We need the lower end fitting of a prosthetic shank. It joins a 34 mm aluminium tube with a 30 mm bore to a standard pyramid below.

Heights from the crown of the pyramid's dome:

- Tube: its end stands at 16 mm, with a 0.5 mm chamfer in the bore. From 26 mm up, a clamp grips it from outside.
- Dome: 24 mm radius, 37 mm across.
- Pyramid: 17 mm across flats at its top, 9.5 mm up, faces undercut 14°, corners turned off to 20 mm across.
- Set screws: four, M8 × 14, square to those faces at 4.6 mm.
- Tilt: 7° about each axis, round the dome's centre.

It carries 1,226 N with 147 N m of bending at each push-off, and a twist of 50 N m. The tube joint is permanent. Rain and sweat reach it. Quantity: 1,500 a year.

Everything but the four inclined threads is round, so I turn it from both ends of a 420 stainless bar and temper it to 32 HRC.

The tube is bonded over a spigot 29.9 mm across and 34 mm long. The twist puts only 50,000 / 14.95 / 3,190 = 1 MPa on the bond. The spigot reaches 24 mm into the clamped length, so it also backs the tube's 2 mm wall against the clamp. The radius at the spigot's root is 0.5 mm: it ends 15.45 mm from the axis, inside the chamfer's 15.5 mm. A radius of 0.8 mm would catch the tube's chamfer and hold its end 0.04 mm off the collar.

Bending bears hard on the spigot's root. The chamber over the pyramid therefore closes from 27.4 to 23 mm below the root, which leaves a 3.45 mm wall there: 147,000 / 1,705 = 86 MPa, which the small root radius raises about two and a half times, to 215 MPa. It is worst at the 32 mm groove, 11 mm up, where the chamber is still 27.4 mm wide and the wall only 2.3 mm: 147,000 / 1,488 = 99 MPa. This steel yields at over 600 MPa, but the load returns at each push-off, and the groove's sharp corners can treble the stress to about 300 MPa. That is 150 MPa either side of a mean of 150. Turned steel of this hardness endures about 300 MPa either side of zero and breaks at about 1,000, so the groove uses 150 / 300 + 150 / 1,000 = 0.65 of its fatigue strength. Sweat lowers that strength, and the cyclic test of ISO 10328 is still to be done.

Below, the body swells to 39 mm, so that each M8 thread has nearly 6 mm of wall. The threads lean 14° and pull the fitting onto the dome, where it bears on a ring 23 to 30 mm across.

CAD program (CadQuery, mm):

```python
"""Tube receiver. Its chamber closes in over the pyramid, so that the spigot has a full wall at its root."""

import math
import cadquery as cq

LEAD = 0.5  # lead-in of bores and shaft ends
DOME_R = 24
PYRAMID_FLATS = 17
PYRAMID_TOP = 9.5
PYRAMID_LEAN = 14
SET_D, SET_L, SET_Z = 8, 14, 4.6  # set screws, and where their tips bear
MOUTH_D, SEAT_D, THROAT_D, THROAT_Z, CHAMBER_D, CHAMBER_Z = 33, 30, 23, -1, 27.4, 8
RECEIVER_D, RECEIVER_Z, COLLAR_Z, COLLAR_TOP = 39, 7.5, 11, 16
TUBE_D = 34
TUBE_BORE = 30
SPIGOT_L = 34
SPIGOT_BORE, SPIGOT_ROOT_R, CHAMBER_TOP = 23, 0.5, 11.5  # the root's radius clears the chamfer in the tube's bore


def dome_z(d):
    """Height of the dome at a diameter, from its crown."""
    return math.sqrt(DOME_R**2 - d * d / 4) - DOME_R


collar, spigot, top, bore = TUBE_D / 2, TUBE_BORE / 2 - 0.05, COLLAR_TOP + SPIGOT_L, SPIGOT_BORE / 2
rim = dome_z(SEAT_D)
groove = collar - 1

# the turned body: chamber, throat and dome seat, then the outside up to the spigot
part = (
    cq.Workplane("XZ")
    .moveTo(CHAMBER_D / 2, CHAMBER_TOP)
    .lineTo(CHAMBER_D / 2, CHAMBER_Z)
    .lineTo(THROAT_D / 2, THROAT_Z)
    .lineTo(THROAT_D / 2, dome_z(THROAT_D))
    .threePointArc((13, dome_z(26)), (SEAT_D / 2, rim))
    .lineTo(MOUTH_D / 2, rim)
    .lineTo(RECEIVER_D / 2, RECEIVER_Z - 1)
    .lineTo(RECEIVER_D / 2, RECEIVER_Z)
    .lineTo(collar, COLLAR_Z)
    .lineTo(groove, COLLAR_Z)
    .lineTo(groove, COLLAR_Z + 1.5)
    .lineTo(collar, COLLAR_Z + 1.5)
    .lineTo(collar, COLLAR_TOP)
    .lineTo(spigot + SPIGOT_ROOT_R, COLLAR_TOP)
    .tangentArcPoint((-SPIGOT_ROOT_R, SPIGOT_ROOT_R))
    .lineTo(spigot, top - LEAD)
    .lineTo(spigot - LEAD, top)
    .lineTo(bore, top)
    .lineTo(bore, CHAMBER_TOP + CHAMBER_D / 2 - bore)
    .close()
    .revolve(360, (0, 0, 0), (0, 1, 0))
)

# set screws, square to the pyramid's leaning flats
lean = math.radians(PYRAMID_LEAN)
tip = (PYRAMID_FLATS / 2 - (PYRAMID_TOP - SET_Z) * math.tan(lean), 0, SET_Z)
set_screw = (
    cq.Workplane(cq.Plane(origin=tip, xDir=(0, 1, 0), normal=(math.cos(lean), 0, -math.sin(lean))))
    .circle(SET_D / 2)
    .extrude(SET_L)
)
for a in range(0, 360, 90):
    part = part.cut(set_screw.rotate((0, 0, 0), (0, 0, 1), a))

result = part
```
